- Lower half of the gearbox that turns a robot vacuum's side brush. It holds the gears and bears the output shaft.
- u runs from the output axis to the motor axis, z up from the chassis floor under the output.
- Output shaft: acetal, 6 mm, going down through the case, with an 8 mm thrust collar facing down at z 6.7. Its gear has a 10.3 mm tip radius, z 7 to 11.
- Two steel pins, 2 mm, at u 12.75 and 24.5, with lower ends at z 4.3. Their gears start at z 7 and z 9.9 with a pinion of 3.35 mm tip radius; a wheel of 9.3 mm tip radius follows 4.4 mm higher.
- Motor pinion at u 36, 3.1 mm tip radius. The motor stands on the lid, whose joint face is at z 17.3.
- Felt seal on the chassis floor round the shaft, 13 mm across, 2 mm thick, to be lightly squeezed. The floor has a 9.6 mm hole under it, in which the brush hub's neck turns; the neck is 8.6 mm across at its end, at z -0.2.
- Chassis screw posts end at z 15.3, for 2.9 mm screws; their places are free.
- Stalled brush: 0.15 N m. Grit and hair below. 200,000 a year.

Shaft and pins sit directly in this piece, so I mould it in PA6, which wears well against acetal and saves separate bearings.

The tub is a 62 × 26 mm oval with 1.6 mm walls. It clears the largest gear by about 1 mm. The output bore is 6.15 mm at the top and widens slightly downward for draft. A boss below the floor lengthens it to 4.9 mm and ends at z 1.7.

The boss can't clamp the felt on the chassis: its end is 9.5 mm across and stands over the 9.6 mm hole, so alone it would leave the felt's outer part loose, and grit could pass under it. A ring round the boss, 11.4 mm inside and 13.4 mm outside at its end, therefore runs from the tub's underside down to z 1.7 and presses the felt's edge on the floor from 2 to 1.7 mm.

A stalled brush puts 0.15 / 0.010 = 15 N on the teeth. The pins therefore stand in blind seats, 2.55 and 5.45 mm deep, with bosses below the floor. The seat at u 24.5 also rises inside, to carry the higher gear.

The flat rim meets the lid. Three ears, 2 mm thick, two beside the tub and one past the motor, rest on the chassis posts. One screw through each clamps lid, case and chassis together.

The model, in FreeCAD:

```python
"""Brush case. The chassis floor under the output, z 0 in the brief, lies at z = 11 here (DOME_Z + WALL)."""

import FreeCAD as App
import Part
from FreeCAD import Vector
from math import acos, atan2, cos, radians, sin, tan

WALL = 3.0
THIN = 1.6
DRAFT = 1.0
BOSS_DRAFT = 0.6
BIG_CLEAR = 3.2
LEAD_IN = 0.4
DOME_Z = 8
BOX_R, BOX_Z, BOX_RIM, BOX_LID = 13, 16, 28.3, 2
FINE, PINION_TEETH, SMALL_WHEEL, SMALL_PINION, PEG_TEETH = 0.5, 10, 36, 11, 40
BRUSH_U2 = FINE * (PEG_TEETH + SMALL_PINION) / 2
BRUSH_U1 = BRUSH_U2 + FINE * (SMALL_WHEEL + SMALL_PINION) / 2
BRUSH_MOTOR_U = BRUSH_U1 + FINE * (SMALL_WHEEL + PINION_TEETH) / 2
BRUSH_GEAR_Z2 = 18
BRUSH_GEAR_Z1 = 20.9
BRUSH_PIN_Z = 15.3
PEG_D = 6
BOX_EARS = [(17, BOX_R + 3.5), (17, -BOX_R - 3.5), (BRUSH_MOTOR_U + BOX_R + 3.5, 0)]
PIN_D = 2


def slope(angle):
    return tan(radians(angle))


def link(a, ra, b, rb, z):
    """Two circles and their outer tangents."""
    a, b = Vector(a[0], a[1], z), Vector(b[0], b[1], z)
    way, lean = atan2(b.y - a.y, b.x - a.x), acos((ra - rb) / (b - a).Length)

    def rim(centre, r, angle):
        return centre + Vector(r * cos(angle), r * sin(angle), 0)

    a_left, a_back, a_right = rim(a, ra, way + lean), rim(a, -ra, way), rim(a, ra, way - lean)
    b_left, b_front, b_right = rim(b, rb, way + lean), rim(b, rb, way), rim(b, rb, way - lean)
    return Part.Wire([Part.Arc(a_left, a_back, a_right).toShape(), Part.LineSegment(a_right, b_right).toShape(),
                      Part.Arc(b_right, b_front, b_left).toShape(), Part.LineSegment(b_left, a_left).toShape()])


def frustum(spot, r0, z0, r1, z1):
    """A round, upright solid of radius r0 at z0 and r1 at z1."""
    base, way = Vector(spot[0], spot[1], z0), Vector(0, 0, z1 - z0)
    if abs(r0 - r1) < 1e-7:
        return Part.makeCylinder(r0, abs(z1 - z0), base, way)
    return Part.makeCone(r0, r1, abs(z1 - z0), base, way)


def rods(spots, d, z0, z1, taper=0):
    """Round posts or holes, d across at z0."""
    return [frustum(spot, d / 2, z0, d / 2 - abs(z1 - z0) * slope(taper), z1) for spot in spots]


def bores(spots, d, mouth, end, taper=0, lead=LEAD_IN):
    """Holes that are d across at their far end, with a lead-in at the mouth."""
    r, inward = d / 2 + abs(end - mouth) * slope(taper), lead if end > mouth else -lead
    return [solid for spot in spots for solid in (frustum(spot, r + lead, mouth, r, mouth + inward),
                                                  frustum(spot, r, mouth + inward, d / 2, end))]


def pin_seats(spots, mouths, floor):
    """Blind holes for the gears' pins, close at the floor and wider toward each one's mouth."""
    return [hole for spot, mouth in zip(spots, mouths) for hole in bores([spot], PIN_D + 0.02, mouth, floor, BOSS_DRAFT)]


def box_outline(inset, z):
    return link((0, 0), BOX_R - inset, (BRUSH_MOTOR_U, 0), BOX_R - inset, z)


def box_prism(inset, z0, z1, taper=DRAFT):
    """The box outline, true at z0, drawn to z1 and narrowing by the taper on its way."""
    return Part.makeLoft([box_outline(inset, z0), box_outline(inset + abs(z1 - z0) * slope(taper), z1)], True, True)


def box_flange(z0, z1):
    outlines = [box_outline(0, z0)] + [link((u, v), 3.3, (min(u, BRUSH_MOTOR_U), 0), 4.5, z0) for u, v in BOX_EARS]
    solids = [Part.Face(outline).extrude(Vector(0, 0, z1 - z0)) for outline in outlines]
    return solids[0].multiFuse(solids[1:]).removeSplitter()


BRUSH_PINS = [(BRUSH_U2, 0), (BRUSH_U1, 0)]

floor = BOX_Z + THIN
case = box_prism(0, BOX_RIM - BOX_LID, BOX_Z)
case = case.fuse(box_flange(BOX_RIM - BOX_LID, BOX_RIM)).removeSplitter()
case = case.cut(box_prism(THIN, BOX_RIM, floor))

bosses = (rods([(0, 0)], 9.6, BOX_Z, DOME_Z + WALL + 1.7, DRAFT)
          + rods(BRUSH_PINS, 4.6, BRUSH_GEAR_Z2 - 0.2, BRUSH_PIN_Z - 1.1, BOSS_DRAFT)
          + rods(BRUSH_PINS[1:], 4.4, floor, BRUSH_GEAR_Z1 - 0.2, DRAFT))
# A ring presses the felt's edge on the chassis floor, outside the hole that the boss stands over
ring = frustum((0, 0), 6.7, DOME_Z + WALL + 1.7, 6.75, BOX_Z + 0.5).cut(
    frustum((0, 0), 5.7, DOME_Z + WALL + 1.7, 5.65, BOX_Z + 0.5))
case = case.multiFuse(bosses + [ring]).removeSplitter()

holes = (rods([(0, 0)], PEG_D + 0.15, floor, DOME_Z, -BOSS_DRAFT)
         + pin_seats(BRUSH_PINS, (BRUSH_GEAR_Z2 - 0.2, BRUSH_GEAR_Z1 - 0.2), BRUSH_PIN_Z - 0.05)
         + rods(BOX_EARS, BIG_CLEAR, BOX_Z, BOX_RIM))
for hole in holes:
    case = case.cut(hole)

result = case.removeSplitter()
Part.show(result)
```
